Inside a drone's pan motor, a slip ring turns with the hollow shaft while its 5 mm hub has to stand still, and 200 small parts a year must hold that hub from the fixed circuit board above. Counting height from the housing's seat, the hub has a flat 1.8 mm from its axis between 6 and 11 mm, the turning slip ring body ends at 5 mm, and the board, with a 9 mm hole on the axis, lies from 27.5 to 29.1 mm. A ring magnet of 10 mm bore spins between them and must not be touched, a lead bundle up to 3 mm thick has to get in from the side and run up to the board, and only the hub's slight drag loads the part.

The only fixed thing within reach is the board, and the only way down is through the spinning magnet. So the stay is a slim sleeve, 8.8 mm across and 22.1 mm long. It is bonded into the board's 9 mm hole and clears the magnet by 0.6 mm all round.

Its foot ends 2 mm above the turning body. There a 4 mm high land sits 1.9 mm from the axis, against the hub's flat. The 0.1 mm gap lets the hub rock by about 3 degrees, which its flexible leads allow. The flat begins at 6 mm, and a foot at that height would rest on the hub's shoulder and could press on it. So the foot ends 1 mm higher. The stay is held level with the top of the board while the glue sets, and one that is 0.2 mm too long still clears the shoulder by 0.8 mm.

A 3.4 mm slot runs the whole length, so the leads are laid in from the side and not threaded through. Left open, the slot would not keep them off the magnet: with about 2 mm of slack the bundle would bow out and rub on it. So once the leads are in, and before the stay goes down through the board, a strip of polyimide tape 0.06 mm thick closes the slot from the foot up to the board. That leaves 0.5 mm to the magnet.

A flat inside a deep, slotted bore is awkward to machine. In nylon powder it comes out in one piece, and nylon does not conduct beside the leads. But powder nylon is only true to about 0.2 mm, twice the gaps at the hub and the board. Each stay is therefore tried on both before it is bonded, in the board's hole with a strip of the tape on, and filed where it binds. A land that stands 0.2 mm too far out lets the hub rock by 11 degrees, which the leads still allow.

The model, in CadQuery:

```python
"""Slip ring stay. A sleeve, open along one side for the leads, whose foot fits the flat of the slip ring's hub.

z = 0 is the start of the hub's flat, 6 mm above the housing's seat.
"""

import cadquery as cq

GLUE = 0.1
LONG = 14
DRIVER_HOLE = 9
BOARD_T = 1.6
DRIVER_Z = 13.5
LEAD_D = 3
SLIP_Z = (-13, 5, 11)  # the pan joint's slip ring: foot, top of the body, top of the hub
SLIP_HUB_D, SLIP_FLAT, STAY_Z = 5, 1.8, 6  # a stay from the board holds the hub still by its flat
FOOT_GAP = 1  # the foot ends so far above the hub's shoulder

bore, foot = SLIP_HUB_D / 2 + 0.1, SLIP_Z[2] - STAY_Z - FOOT_GAP
height = DRIVER_Z + LONG + BOARD_T - STAY_Z - FOOT_GAP
stay = (
    cq.Workplane("XY", origin=(0, 0, FOOT_GAP))
    .circle(DRIVER_HOLE / 2 - GLUE)
    .circle(bore)
    .extrude(height)
    .moveTo(-DRIVER_HOLE / 2, 0)
    .rect(DRIVER_HOLE, LEAD_D + 0.4)  # tape closes the slot once the leads are in
    .cutBlind(height)
)
stay = stay.union(
    cq.Workplane("XY", origin=(SLIP_FLAT + 0.1 + 0.6, 0, FOOT_GAP))
    .box(1.2, 2 * bore, foot, centered=(True, True, False))
)

result = stay
```
